Four shafts a year are needed to carry a bought worm and couple it to a gearmotor. Positions are along the axis from the worm's middle; the motor is on the minus side.

- Worm: 10 mm bore, from -17 to 23, with a radial M4 set-screw hole at 17.
- Two angular contact bearings, 10 mm bore, 8 wide, against the worm's ends: -25 to -17 and 23 to 31. Their inner rings are 16.4 mm across.
- Motor shaft: 6 mm, its tip at -18, with a flat 2.5 mm from the axis over its last 15 mm. The motor's boss ends at -33.
- Room round the coupling: 21 mm across, from -34 to -25.
- A fixed plate at 32.

The shaft turns in grease. It carries 1.65 N m, and the worm's 944 N of thrust goes into the bearings. Worm and motor must run true to each other.

One piece does the work of shaft and coupling, so nothing can sit out of line between motor and worm. It is turned from C45 steel, 63.5 mm long, with the journal ground to 10.01 mm for a press fit in both bearings and the worm.

A 14 mm head at the motor's end gives the first bearing a shoulder that touches only its inner ring. The head also leaves 4 mm of metal round the 6 mm bore, enough thread for an M4 set screw on the motor shaft's flat. It starts 0.5 mm clear of the motor's boss.

The bore is reamed 15 mm deep and runs on under the first bearing, where the wall is 2 mm. There 1.65 N m gives only about 10 MPa in shear. A flat 6 mm long, 4.5 mm from the axis, takes the worm's set screw.

CAD program (CadQuery, mm):

```python
"""Worm shaft."""

import cadquery as cq

PITCH = {3: 0.5, 4: 0.7}
TAP_RUN_OUT = 4  # pitches of drilled hole under a thread
INTO_BORE = 2.3
LEAD_IN = 0.4
REAMING, REAM_RUN_OUT = 0.2, 1  # left by the drill, which goes so much deeper than the reamer
SPUR_BOSS_H = 6
SPUR_SHAFT_D = 6
SPUR_SET = 10
SET_SCREW_D = 4
WORM_BEARING_BORE, WORM_BEARING_WIDTH = 10, 8  # 7000, angular contact
WORM_JOURNAL = WORM_BEARING_BORE + 0.01
WORM_ENDS = (-17, 23)
WORM_SET = 17
WORM_FLAT = (4.5, 6)
CASE_X = 32
FLANGE_T = 7
LIFT_MOTOR_X = -CASE_X - FLANGE_T
WORM_START, WORM_END = WORM_ENDS[0] - WORM_BEARING_WIDTH, WORM_ENDS[1] + WORM_BEARING_WIDTH
WORM_HEAD_D, WORM_HEAD_START, WORM_BORE_L = 14, LIFT_MOTOR_X + SPUR_BOSS_H + 0.5, 15  # the worm shaft's head takes the gearmotor's shaft


def turned(outside):
    """A turned piece, from (diameter, z) rows."""
    rows = [(0, outside[0][1]), *outside, (0, outside[-1][1])]
    return (
        cq.Workplane("XZ")
        .polyline([(d / 2, z) for d, z in rows])
        .close()
        .revolve(360, (0, 0, 0), (0, 1, 0))
    )


def shaft_bore(d, start, depth):
    """A reamed blind bore with its lead-in."""
    end = start + depth
    return turned([(d + 2 * LEAD_IN, start), (d, start + LEAD_IN), (d, end), (d - REAMING, end), (d - REAMING, end + REAM_RUN_OUT)])


def set_screw_hole(outside, bore, z):
    depth = (outside - bore) / 2 + INTO_BORE
    pitch = PITCH[SET_SCREW_D]
    plane = cq.Plane(origin=(outside / 2, 0, z), xDir=(0, 1, 0), normal=(-1, 0, 0))
    thread = cq.Workplane(plane).circle(SET_SCREW_D / 2).extrude(depth)
    tap_drill = cq.Workplane(plane).circle((SET_SCREW_D - pitch) / 2).extrude(depth + TAP_RUN_OUT * pitch)
    return thread.union(tap_drill)


def shaft_flat(at, start, length):
    return cq.Workplane("XY", origin=(at, 0, start)).box(at, 4 * at, length, centered=(False, True, False))


WORM_SHAFT = [
    (WORM_HEAD_D - 2 * LEAD_IN, WORM_HEAD_START),
    (WORM_HEAD_D, WORM_HEAD_START + LEAD_IN),
    (WORM_HEAD_D, WORM_START),
    (WORM_JOURNAL, WORM_START),
    (WORM_JOURNAL, WORM_END - LEAD_IN),
    (WORM_JOURNAL - 2 * LEAD_IN, WORM_END),
]

result = (
    turned(WORM_SHAFT)
    .cut(shaft_bore(SPUR_SHAFT_D, WORM_HEAD_START, WORM_BORE_L))
    .cut(shaft_flat(WORM_FLAT[0], WORM_SET - WORM_FLAT[1] / 2, WORM_FLAT[1]))
    .cut(set_screw_hole(WORM_HEAD_D, SPUR_SHAFT_D, LIFT_MOTOR_X + SPUR_SET))
)
```
